The vacuum generator in our table-top cell is a light blue block with no function but to be recognised as the end of the line. Design it for a single build.

Datum: the centre of its underside on the deck, x right, y rear.

- The deck's right edge is 41.5 mm away and its front edge 52.5.
- Behind it, 82 mm from the datum, is the centre of a cylinder 52 mm across. A short, soft hose, 5 mm outside, curves from there into the middle of your part's rear face, 8 mm above the deck. Leave it 30 mm of free length to bend.
- Two 3 mm wood screws rise from the deck at x = -11 and +11 and reach 16.3 mm in. They are the only fixing.

The hose must stay in without glue. Nothing but the hose should break the visible faces.

A plain block held by wood screws is cheapest in beech: sawn from bar, milled on its faces, drilled and painted.

It measures 41 x 41 and 42 high. That contrasts clearly with a round neighbour, keeps 21 mm from the deck's right edge, and leaves 35.5 mm to the cylinder behind, enough for the hose's curve.

Two pilots from below, 2.1 across and 18 deep, let the screws cut their own thread and stop short of bottoming.

The hose hole enters the rear face midway between the pilots, so they don't meet. It is 5 mm wide for 4 mm, then 4.5 to a depth of 12, and the narrower part grips the soft hose.

The model, in build123d:

```python
"""Generator cube."""

from build123d import *

PILOT_D, PILOT_DEPTH, WOOD_PITCH = 2.1, 18, 22
HOSE_D = 5  # silicone hose 5 x 2, whose thick wall stays round in bends
PORT_LEAD, PORT_GRIP_D, PORT_DEPTH = 4, 4.5, 12  # a hole of the hose's size, then one that squeezes it by 10%
GREEN_PORT_Z = 8
CUBE_W, CUBE_H = 41, 42
CUBE_PORT_Z = GREEN_PORT_Z  # in the rear face
ON_FLOOR = (Align.CENTER, Align.CENTER, Align.MIN)


def polar(origin, length, angle, across=0):
    """The point at that length and angle from origin, and so far to the left of that line."""
    return Vector(origin) + Vector(length, across).rotate(Axis.Z, angle)


WOOD_PAIR = [(side * WOOD_PITCH / 2, 0) for side in (-1, 1)]
PILOTS = [Location((x, y, 0), (180, 0, 0)) for x, y in WOOD_PAIR]


def port(radius, height, angle):
    """The mouth of a hose hole in an upright wall, with z pointing outward."""
    return Plane(polar((0, 0, height), radius, angle), z_dir=polar((0, 0), 1, angle)).location


CUBE_PORT = port(CUBE_W / 2, CUBE_PORT_Z, 90)

with BuildPart() as cube:
    Box(CUBE_W, CUBE_W, CUBE_H, align=ON_FLOOR)
    with Locations(*PILOTS):
        Hole(PILOT_D / 2, PILOT_DEPTH)
    with Locations(CUBE_PORT):
        CounterBoreHole(PORT_GRIP_D / 2, HOSE_D / 2, PORT_LEAD, PORT_DEPTH)

result = cube.part
```
